Upper half of a window robot's 50 ml water tank. Datum: robot's middle, z above the glass.

- Lower half: seam at z 52, with a step 0.9 mm high, 0.95 mm in from the outline; on the step stands a 0.35 mm ridge for an ultrasonic weld. Outline: corners (-130, -7), (-130, -42), (-74, -48), (-40, -33), (-40, 1), (-86, 1), (-94, -7), within 50 mm of (-75, 0), all corners rounded to 4 mm. The joint is never opened.
- Shell above: 2 mm thick; outside at z 78.6 (x -42.5), 73.3 (x -60), 62.6 (x -117.5). Its round-ended opening, 75.6 x 20.6 mm, is centred at (-80, -19.5).
- The user reads the water level there and fills there. Spills must stay out of the shell: 1.5 mm foam goes round the opening, squeezed to 1 mm.
- Filling plug: silicone, 10.6 mm across for a 10 mm hole, at (-60, -19.5), with an 11.5 mm bead that catches 5 mm below the outside.
- A 2 mm felt on the floor, z 46.8, must stay down in any position.
- 50,000 a year.

The level has to show, so the top is moulded in a clear, tinted grade of ABS, which also welds well to a lower half of the same material.

Its roof runs 3 mm below the shell's outside. With a shell of 2 mm that leaves the 1 mm for the foam. From this shoulder a window of about 75 x 20 mm rises through the opening and ends flush with the shell. The user sees into the tank and fills it there, and spills stay outside the foam.

The filler is a 10 mm hole with a neck that reaches 5 mm below the surface. The plug's bead catches under its end.

At the seam the 1.8 mm wall is halved: its outer 0.9 mm reaches down round the lower half's step. That places the two for the ultrasonic weld and hides the melt.

Three pins, 1.8 mm at the tip, hang from the roof to z 48.4 and squeeze the felt by 0.4 mm. They cost nothing in a straight-pull mould.

CAD program (CadQuery, mm):

```python
"""Tank top."""

import math
import cadquery as cq

AXIS_X = 75  # from the middle to the centres that the shell's ends are round about
WALL = 2
TOP_Z, HUMP_R, HUMP_ANGLE, RAMP, HOLLOW_R = 85, 145, 17, 18.4, 260  # top face: hump, straight ramp, hollow run-out
SIGHT_X, SIGHT_Y, SIGHT_L, SIGHT_W = -80, -19.5, 75, 20
FILL_X = -60
FILL_D = 10
DUCT_TOP = 45
TANK_WALL, TANK_SEAM, TANK_R, TANK_STEP = 1.8, 52, 50, 0.9  # the step of the welded seam is as high as it is wide
FELT_T = 2
FELT_Z = DUCT_TOP + TANK_WALL
FELT_PINS = [(-92, -34), (-70, -37), (-72, -4.5)]  # they reach down from the tank's top and pinch the felt


def polar(r, degrees, centre=(0, 0)):
    return centre[0] + r * math.cos(math.radians(degrees)), centre[1] + r * math.sin(math.radians(degrees))


def tan(degrees):
    return math.tan(math.radians(degrees))


def post(at, d, z0, z1, draft=1):
    """A round post or core pin, d across at z0, that narrows toward z1 (or widens, with a negative draft)."""
    high = z1 - z0
    return cq.Workplane(obj=cq.Solid.makeCone(d / 2, d / 2 - high * tan(draft), high, cq.Vector(*at, z0), cq.Vector(0, 0, 1)))


def grown(plan, by):
    return plan.offset2D(by, "intersection")[0] if by else plan


def drafted(plan, z0, z1, draft=1, grow=0):
    """The outline, grown by grow, stands at z0 and leans in toward z1 (or out, with a negative draft)."""
    first, last = grown(plan, grow), grown(plan, grow - abs(z1 - z0) * tan(draft))
    wires = [first.moved(cq.Location((0, 0, z0))), last.moved(cq.Location((0, 0, z1)))]
    return cq.Workplane(obj=cq.Solid.makeLoft(wires, True))


def slot_plan(x, y, long, wide):
    return cq.Workplane("XY").pushPoints([(x, y)]).slot2D(long, wide).val()


RAMP_START = polar(HUMP_R, 90 - HUMP_ANGLE, (0, TOP_Z - HUMP_R))
RAMP_END = polar(RAMP, -HUMP_ANGLE, RAMP_START)
HOLLOW_CENTRE = polar(HOLLOW_R, 90 - HUMP_ANGLE, RAMP_END)


def roof_z(x):
    """Height of the top face."""
    if abs(x) < RAMP_START[0]:
        return TOP_Z - HUMP_R + math.sqrt(HUMP_R**2 - x * x)
    if abs(x) < RAMP_END[0]:
        return RAMP_START[1] - (abs(x) - RAMP_START[0]) * tan(HUMP_ANGLE)
    return HOLLOW_CENTRE[1] - math.sqrt(HOLLOW_R**2 - (abs(x) - HOLLOW_CENTRE[0]) ** 2)


def under_roof(depth):
    """All that lies more than depth below the top face."""
    hump = [polar(HUMP_R - depth, 90 + k * HUMP_ANGLE, (0, TOP_Z - HUMP_R)) for k in (1, 0, -1)]
    right = [polar(HOLLOW_R + depth, a - 90, HOLLOW_CENTRE) for a in (-HUMP_ANGLE, -7, 6)]
    left = [(-x, z) for x, z in right]
    return (
        cq.Workplane("XZ")
        .moveTo(*hump[0])
        .threePointArc(hump[1], hump[2])
        .lineTo(*right[0])
        .threePointArc(right[1], right[2])
        .lineTo(right[2][0], -20)
        .lineTo(left[2][0], -20)
        .lineTo(*left[2])
        .threePointArc(left[1], left[0])
        .close()
        .extrude(120, both=True)
    )


def tank_plan():
    """The tank's outside at its seam."""
    corners = [(-130, -7), (-130, -42), (-74, -48), (-40, -33), (-40, 1), (-86, 1), (-94, -7)]
    plan = (
        cq.Sketch()
        .push([(-AXIS_X, 0)])
        .circle(TANK_R)
        .reset()
        .polygon(corners + corners[:1], mode="i")
        .reset()
        .vertices()
        .fillet(4)
        .reset()
    )
    return plan.faces().val().outerWire()


def tank_dome(inset):
    """The tank top's outer body (inset 0), or what lies inset within it; the sight window rises flush with the shell from a shoulder for its foam."""
    body = drafted(tank_plan(), TANK_SEAM - inset, 82, 1, -inset).intersect(under_roof(WALL + 1 + inset))
    sight = drafted(slot_plan(SIGHT_X, SIGHT_Y, SIGHT_L, SIGHT_W), 56, 82, 0.6, 0.12 - inset).intersect(under_roof(inset))
    return body.union(sight)


def make_tank_top():
    at = (FILL_X, SIGHT_Y)
    top = tank_dome(0).cut(tank_dome(TANK_WALL))
    top = top.cut(drafted(tank_plan(), TANK_SEAM, TANK_SEAM + TANK_STEP, 0, -TANK_STEP))
    for p in FELT_PINS:
        top = top.union(post(p, 1.8, FELT_Z + 0.8 * FELT_T, 82, -0.6).intersect(under_roof(WALL + 2)))
    top = top.union(post(at, FILL_D + 2.8, roof_z(FILL_X) - 5, 82, -1).intersect(under_roof(0.7)))  # filler neck
    return top.cut(post(at, FILL_D, roof_z(FILL_X) - 5, 82, 0.6))


result = make_tank_top()
```
